Eight adjustable feet carry a CNC lathe frame. This part stands under one foot and spreads its load on the workshop's concrete floor.

- **Load:** frame, work and tools weigh up to 1,980 kg. Until all feet are set, the frame can rock on two of them: 1,980 x 9.81 / 2 = 9.7 kN on one.
- **Levelling screw above:** an M20 stud, 25 mm long, below a collar of 38 mm diameter. The collar's underside sits 44 mm above the floor and must carry the weight.
- **Adjustment:** screw and pad turn together on the floor. A fitter must be able to turn or hold the pad with a 12 mm bar.
- **Surroundings:** coolant and chips on the floor.
- **Quantity:** 2,400 a year.

The pad turns on the floor while the frame is levelled, so it is round, and a lathe makes nearly all of it from a slug of C45. It is blackened against the coolant.

The diameter is 105 mm. Inside the rounded edge a flat of 101 mm is left, so the floor sees 9,700 N / 8,012 mm² = 1.2 N/mm², which is little for concrete. The rim is 28 mm high; above it a cone narrows to a top of 48 mm, which still seats the whole 38 mm collar.

The M20 thread is 29 mm deep. The 25 mm stud therefore can't reach its end before the collar seats, and the weight passes through the collar, not the thread. The hole is blind, with almost 5 mm of steel under the drill's point, so coolant on the floor can't rise into it.

A 13 mm cross hole, 25 mm deep at half the rim's height, takes the bar.

The part in FreeCAD (millimetres):

```python
"""Foot pad."""

import FreeCAD as App
import Part
from FreeCAD import Vector

PITCH = {5: 0.8, 6: 1, 8: 1.25, 10: 1.5, 12: 1.75, 16: 2, 20: 2.5}
CORE = {5: 4.2, 6: 5, 8: 6.8, 10: 8.5, 12: 10.2, 16: 14, 20: 17.5}
FOOT_THREAD = 20
PAD_DIAMETER = 105
PAD_RIM = 28
PAD_HEIGHT = 44
PAD_TOP = 48
PAD_THREAD = 29
TOMMY_HOLE = (13, 25)


def rim_edges(shape, z):
    """The pad's outer circle at height z."""
    return [
        e for e in shape.Edges
        if isinstance(e.Curve, Part.Circle)
        and abs(e.Curve.Radius - PAD_DIAMETER / 2) < 1e-5
        and abs(e.Curve.Center.z - z) < 1e-5
    ]


def drilled(body, place, direction, d, depth):
    """A blind hole from place along direction, with the drill's point below its depth."""
    over = 1  # the tool starts this far outside the body
    hole = Part.makeCylinder(d / 2, depth + over, place - direction * over, direction)
    point = Part.makeCone(d / 2, 0, 0.3 * d, place + direction * depth, direction)
    return body.cut(hole.fuse(point))


def tapped(body, place, direction, d, depth):
    """A blind thread from place along direction, with the core hole and the drill's point below it."""
    over = 1
    body = drilled(body, place, direction, CORE[d], depth + 2 * PITCH[d])
    return body.cut(Part.makeCylinder(d / 2, depth + over, place - direction * over, direction))


rim = Part.makeCylinder(PAD_DIAMETER / 2, PAD_RIM)
top = Part.makeCone(PAD_DIAMETER / 2, PAD_TOP / 2, PAD_HEIGHT - PAD_RIM, Vector(0, 0, PAD_RIM))
pad = rim.fuse(top).removeSplitter()
pad = pad.makeFillet(2, rim_edges(pad, 0))
pad = pad.makeFillet(3, rim_edges(pad, PAD_RIM))

TOMMY = Vector(PAD_DIAMETER / 2, 0, PAD_RIM / 2)

pad = tapped(pad, Vector(0, 0, PAD_HEIGHT), Vector(0, 0, -1), FOOT_THREAD, PAD_THREAD)
pad = drilled(pad, TOMMY, Vector(-1, 0, 0), *TOMMY_HOLE)  # for a tommy bar

result = pad
Part.show(result)
```
